One bulkhead aligns a pump with its gear motor in a dry housing of 88 mm bore. Datum: the pump's face and the shaft axis. Angles start at the circuit board's side.

- Pump: 34 mm spigot, four M3 at radius 20 mm, at 45, 135, 225 and 315°.
- Motor: face at 34 mm, 20 mm spigot, four M3 at radius 13 mm, at the same angles; 1 N m peak. Between them turns an 18 mm coupling; its set screw, at 8 mm and 180°, needs a key.
- Four M4 posts: radius 37.5 mm, at 52, 162, 198 and 308°.
- Four columns of 26.4 mm cells, two columns to each sleeved pack: radius 30 mm, at ±80.5 and ±133.5°, ending 1 mm below the motor's face on 3 mm cushions that are squeezed to 2 mm.
- Two M6 tube anchors: radius 34.5 mm, ±107°.
- An 8 mm antenna core: radius 28 mm, 180°.
- A 10.3 mm clock cell: radius 28.5 mm, -81°, on the pump's side.
- Board: two M3 screws, 33 mm apart and 30 mm from the datum, on a flat 20 mm from the axis.
- Six a year.

Pump and motor have separate bearings, so the frame's task is to hold their shafts in line. Both spigot bores, 34 and 20 mm, are cut from the pump's side in one setting. That calls for one solid piece: an 8 mm plate with a 26 mm bell, milled from a slice of round 6061 bar. Torque is no issue, as 1 N m at 13 mm radius puts 19 N on each of four screws.

The plate is 87 mm across, to slide into the housing. Its board side is notched to a flat 50 mm wide at 20 mm, which also flattens the bell and leaves 3 mm beside the 34 mm bore. The 8 mm edge leaves 2.5 mm on each side of the board's M3 threads.

Pockets 3 mm deep take the cushions. An ear on the bell holds the clock cell in a 10.5 mm bore, with an M4 hole for its lock screw. A 5 mm side hole admits the coupling's key.

CAD program (build123d, mm):

```python
"""Drive frame. The pump's face, the datum, lies at z = 174; z points to the rear, where the motor is."""

import math
from collections import namedtuple
from build123d import *

Thread = namedtuple("Thread", "d pitch")
Tap = namedtuple("Tap", "thread depth drilled")
M3 = Thread(3, 0.5)
M4 = Thread(4, 0.7)
M5 = Thread(5, 0.8)
M6 = Thread(6, 1)
CLEAR = {M3: 3.4, M4: 4.5, M5: 5.5, M6: 6.6}
FRONT, REAR = -1, 1
DRILL_POINT = 140
TANK = (0, 0)
PLATE_D = 87
PLATE_T = 8
FRAME_Z = 200
DECK_X, DECK_W, DECK_CORNER = 20, 50, 3.5
POST_R = 37.5
POST_ANGLES = [52, 162, 198, 308]
BELL_D, BELL_BORE, BELL_L, BELL_FILLET, ACCESS_D = 46, 34, 26, 5.5, 5
PUMP_SCREW_R = 20
PUMP_TAP = Tap(M3, 7.5, 9)
LINE_ANGLE = 107
LINE_R = 34.5
MOTOR_BOSS_D = 20
MOTOR_SCREW_R = 13
DRIVE_ANGLES = [45, 135, 225, 315]
COUPLING_SCREWS = [4.5, 15.5]
CELL_D = 26.4
CELL_R = 30
CELL_ANGLE = 26.5
PACK_PLAY = 0.4
PACK_POCKET = 3
PACK_WAY_W, PACK_WAY_R = 16, 40
CLOCK_AT = (28.5, -81)
CLOCK_EAR_D = 18.5
CLOCK_BORE = 10.5
CLOCK_DEPTH = 22
ANTENNA_X = -28
CORE_HOLE_D = 8.2
CORE_GRIP = 4
BOARD_SCREW_Y = 16.5
BOARD_TAP = Tap(M3, 6.5, 7.5)
PUMP_Z = FRAME_Z - BELL_L
MOTOR_Z = FRAME_Z + PLATE_T
COUPLING_Z = PUMP_Z + 3.5


def sin(degrees):
    return math.sin(math.radians(degrees))


def cos(degrees):
    return math.cos(math.radians(degrees))


def polar(radius, angle, z=0):
    return Vector(radius * cos(angle), radius * sin(angle), z)


def facing(point, way):
    """A place whose z is the face's outward direction."""
    return Location(Plane(point, z_dir=way))


def on_circle(radius, angles, z, side):
    """Places on a face that looks to the front or the rear."""
    return [Location(polar(radius, a, z)) * Rot(0, 0, a) * Rot(90 - 90 * side, 0, 0) for a in angles]


def on_rim(radius, angles, z):
    """Places on a cylinder, looking outward."""
    return [Location(Plane(polar(radius, a, z), x_dir=(0, 0, 1), z_dir=polar(1, a))) for a in angles]


def stations(which, z, side):
    return [on_circle(radius, [angle], z, side)[0] for radius, angle in which]


def core_d(thread):
    return round(thread.d - thread.pitch + 0.001, 1)


def point_l(d, point=DRILL_POINT):
    return d / 2 / math.tan(math.radians(point / 2))


class Drilled(BasePartObject):
    """A hole down -z from each place; depth is that of the full diameter."""

    def __init__(self, d, depth, flat=False, above=0, point=DRILL_POINT):
        tool = Solid.make_cylinder(d / 2, depth + above, Plane.XY.offset(-depth))
        if not flat:
            tool = tool.fuse(Solid.make_cone(0, d / 2, point_l(d, point), Plane.XY.offset(-depth - point_l(d, point))))
        super().__init__(tool, mode=Mode.SUBTRACT)


def tapped(tap, above=0):
    Drilled(core_d(tap.thread), tap.drilled, above=above)
    Drilled(tap.thread.d, tap.depth, flat=True, above=above)


CELLS = [[polar(CELL_R, side * (LINE_ANGLE + turn)) for turn in (-CELL_ANGLE, CELL_ANGLE)] for side in (1, -1)]
CELL_SEAT_D = CELL_D + PACK_PLAY


def deck_notch():
    """What is cut from plate and bell to make room for the board."""
    with BuildSketch() as notch:
        with Locations((DECK_X + DECK_W / 2, 0)):
            RectangleRounded(DECK_W, DECK_W, DECK_CORNER)
    return notch.sketch


def plate_outline():
    notch = deck_notch()
    with BuildSketch() as plan:
        Circle(PLATE_D / 2)
        add(notch, mode=Mode.SUBTRACT)
    return plan.sketch


def pack_pockets(waist):
    """A seat for each column of cells; the two of a pack are joined by a waist, and open to the rim."""
    with BuildSketch() as plan:
        for a, b in CELLS:
            with Locations(a, b):
                Circle(CELL_SEAT_D / 2)
            for radius, width in ((CELL_R, waist), (PACK_WAY_R, PACK_WAY_W)):
                SlotCenterPoint((a + b) / 2 * radius / CELL_R, b * radius / CELL_R, width)
    return plan.sketch


def bell_outline():
    notch = deck_notch()
    with BuildSketch() as plan:
        Circle(BELL_D / 2)
        with Locations(polar(*CLOCK_AT)):
            Circle(CLOCK_EAR_D / 2)
        fillet(plan.vertices().filter_by(lambda v: abs(Vector(v).length - BELL_D / 2) < 0.01 and v.Y < -1), BELL_FILLET)
        add(notch, mode=Mode.SUBTRACT)
    return plan.sketch


def deck_holes(z):
    return [facing((DECK_X, y, z + PLATE_T / 2), (1, 0, 0)) for y in (-BOARD_SCREW_Y, BOARD_SCREW_Y)]


def line_holes(z, side):
    return on_circle(LINE_R, [LINE_ANGLE, -LINE_ANGLE], z, side)


PUMP_SCREWS = on_circle(PUMP_SCREW_R, DRIVE_ANGLES, PUMP_Z, FRONT)
CLOCK_LOCK = on_rim(CLOCK_AT[0] + CLOCK_EAR_D / 2, [CLOCK_AT[1]], PUMP_Z + CLOCK_DEPTH / 2)
COUPLING_ACCESS = on_rim(BELL_D / 2, [180], COUPLING_Z + COUPLING_SCREWS[0])

plate, bell, pockets = plate_outline(), bell_outline(), pack_pockets(PACK_WAY_W)
with BuildPart() as frame:
    extrude(Pos(0, 0, FRAME_Z) * plate, PLATE_T)
    extrude(Pos(0, 0, PUMP_Z) * bell, BELL_L)
    extrude(Pos(0, 0, MOTOR_Z - PACK_POCKET) * pockets, PACK_POCKET, mode=Mode.SUBTRACT)
    with Locations(*stations([TANK], PUMP_Z, FRONT)):  # pilots of pump and gearbox, in line
        Drilled(BELL_BORE, BELL_L, flat=True)
        Drilled(MOTOR_BOSS_D, BELL_L + PLATE_T)
    with Locations(*PUMP_SCREWS):
        tapped(PUMP_TAP)
    with Locations(*on_circle(MOTOR_SCREW_R, DRIVE_ANGLES, MOTOR_Z, REAR)):
        Drilled(CLEAR[M3], PLATE_T)
    with Locations(*on_circle(POST_R, POST_ANGLES, MOTOR_Z, REAR)):
        Drilled(CLEAR[M4], PLATE_T)
    with Locations(*line_holes(MOTOR_Z, REAR)):
        Drilled(M6.d, PLATE_T)
    with Locations((ANTENNA_X, 0, MOTOR_Z)):
        Drilled(CORE_HOLE_D, CORE_GRIP, flat=True)
    with Locations(*stations([CLOCK_AT], PUMP_Z, FRONT)):
        Drilled(CLOCK_BORE, CLOCK_DEPTH, flat=True)
    with Locations(*CLOCK_LOCK):
        Drilled(M4.d, CLOCK_EAR_D / 2, flat=True)
    with Locations(*COUPLING_ACCESS):
        Drilled(ACCESS_D, BELL_D / 4)
    with Locations(*deck_holes(FRAME_Z)):
        tapped(BOARD_TAP)

result = frame.part
```
